Design the piece that joins a gearmotor to a track sprocket on a small sand robot. We need two a year.

Measure outwards from the hull's side wall, along the motor shaft. The shaft is 6 mm, with a flat that leaves 5.5 mm. It ends at 11 mm, and the flat starts at 2 mm. The sprocket is two 2 mm toothed plates joined by posts. The inner plate lies from 13.75 to 15.75 mm and has a 12.2 mm round bore. The outer one lies from 32.25 to 34.25 mm, and its 9.2 mm bore has two flats 7.2 mm apart. The posts leave a 19 mm circle free around the axis.

The motor stalls at 1.18 N m, and the track then pulls sideways with 47 N, midway between the plates. The outer plate takes the torque and must come off from outside. Expect sand and salt air.

The piece must centre two plates, drive one of them and grip a short D shaft. I turn it from 6061 bar, so the body and bore run true.

The body is 12 mm across and 31 mm long, which puts its end face against the outer plate and centres the inner one. A 9 mm spigot with two milled flats, 7 mm apart, drives the outer plate. It is 1.7 mm long in a 2 mm plate, so a washer clamps the plate and not the spigot. An M4 thread, 8 mm deep, takes the screw from outside.

The shaft bore is drilled 5.8 mm and reamed to 6 mm for 11 mm. An M3 set screw, 5.5 mm from the inner end, presses on the shaft's flat through the 3 mm wall. That one screw is the weak point at 1.18 N m, so stall needs a test.

The model, in build123d:

```python
"""Coupling. Its inner end lies on z = 0, 1.25 mm outside the hull's side wall, and +z points outwards."""

import math
from build123d import *

M4_DRILL = 3.3
DRILL_ANGLE = 118
EDGE = 0.3  # chamfer on turned pieces
SHAFT_D = 6
COUPLING_D, COUPLING_L, COUPLING_BORE_L, SET_SCREW_Z = 12, 31, 11, 5.5
PILOT_D, PILOT_L = 5.8, 11.7  # the drilled hole ahead of the reamer
SPIGOT_D = 9
SPIGOT_AF = 7
SPIGOT_L = 1.7
M4_THREAD_L, M4_DRILL_L = 8, 10
UP, DOWN = (Align.CENTER, Align.CENTER, Align.MIN), (Align.CENTER, Align.CENTER, Align.MAX)
ALONG_X = (0, 90, 0)


def drilled_hole(d, depth):
    """A blind hole down from z = 0, with the drill's point."""
    with BuildPart() as hole:
        with BuildSketch(Plane.XZ):
            Polygon((0, 0), (0, -depth - d / 2 / math.tan(math.radians(DRILL_ANGLE / 2))), (d / 2, -depth), (d / 2, 0), align=None)
        revolve(axis=Axis.Z)
    return hole.part


with BuildPart() as coupling:
    Cylinder(COUPLING_D / 2, COUPLING_L, align=UP)
    chamfer(coupling.edges().filter_by(GeomType.CIRCLE), EDGE)
    with BuildSketch(Plane.XY.offset(COUPLING_L)):
        Circle(SPIGOT_D / 2)
        Rectangle(SPIGOT_AF, SPIGOT_D, mode=Mode.INTERSECT)
    extrude(amount=SPIGOT_L)
    with Locations((0, 0, COUPLING_L + SPIGOT_L)):
        add(drilled_hole(M4_DRILL, M4_DRILL_L), mode=Mode.SUBTRACT)
        Cylinder(2, M4_THREAD_L, align=DOWN, mode=Mode.SUBTRACT)
    add(drilled_hole(PILOT_D, PILOT_L), rotation=(180, 0, 0), mode=Mode.SUBTRACT)
    Cylinder(SHAFT_D / 2, COUPLING_BORE_L, align=UP, mode=Mode.SUBTRACT)
    with Locations((0, 0, SET_SCREW_Z)):
        Cylinder(1.5, COUPLING_D, rotation=ALONG_X, align=UP, mode=Mode.SUBTRACT)

result = coupling.part
```
